A fixed, hardened 2 mm h6 gear pin pushes sideways with 225 N at its upper end, where a cover of glass-filled nylon has to hold it. Design the bush that goes between them, fitted upwards into a boss under the cover's roof with its lowest 0.1 mm standing out as the stop for a turning steel pinion. The cover's outer face, at its lowest, is 2.6 mm above the bush's lower face, the boss has to stay clear inside a 7.8 mm recess in a turning gear and needs about 1.1 mm of wall, and the pin comes in blind from below as the cover is lowered. The gearbox is greased, and one bush goes into each of 100,000 servos a year.

Without a bush, the pin would press on the nylon at about 225 / (2 x 1.6) = 70 MPa. A larger diameter spreads that.

The recess limits it: 7.8 mm less two 1.1 mm walls and running clearance leaves 5 mm. At 2 mm long, with 1.6 mm of it bearing, the pressure falls to 225 / (5 x 1.6) = 28 MPa. The length also leaves at least 0.6 mm of cover above.

Brass C360 turns quickly from bar, and its flat lower face serves as the stop for the pinion. The outside is knurled to grip the nylon.

The bore is reamed to 2.01 mm, a close sliding fit on the pin. Its lower mouth opens by 0.3 mm a side, so the pin finds its way in when nobody can see it. The upper outside edge has a 0.3 mm chamfer to start the press straight.

CAD program (FreeCAD, mm):

```python
"""Centre bush."""

import FreeCAD as App
import Part
from FreeCAD import Vector

LEAD_IN = 0.3
CENTRE_BUSH = (5.0, 2.0)
BUSH_BORE = 2.01


def half_section(points):
    """The half section of a round piece, from (diameter, z) corners."""
    corners = [Vector(d / 2, 0, z) for d, z in points]
    return Part.Face(Part.makePolygon(corners + corners[:1]))


def rim(d, z0, z1, below, above, inside=False):
    """The corners of a turned diameter, or of a bore, with a chamfer at each end."""
    flare = 2 if inside else -2
    lower = [(d + flare * below, z0), (d, z0 + below)] if below else [(d, z0)]
    return lower + ([(d, z1 - above), (d + flare * above, z1)] if above else [(d, z1)])


def bush_blank(size):
    return rim(size[0], 0, size[1], 0, LEAD_IN)


size = CENTRE_BUSH

section = half_section([*bush_blank(size), *rim(BUSH_BORE, 0, size[1], LEAD_IN, 0, inside=True)[::-1]])
bush = section.revolve(Vector(0, 0, 0), Vector(0, 0, 1), 360)

result = bush
Part.show(result)
```
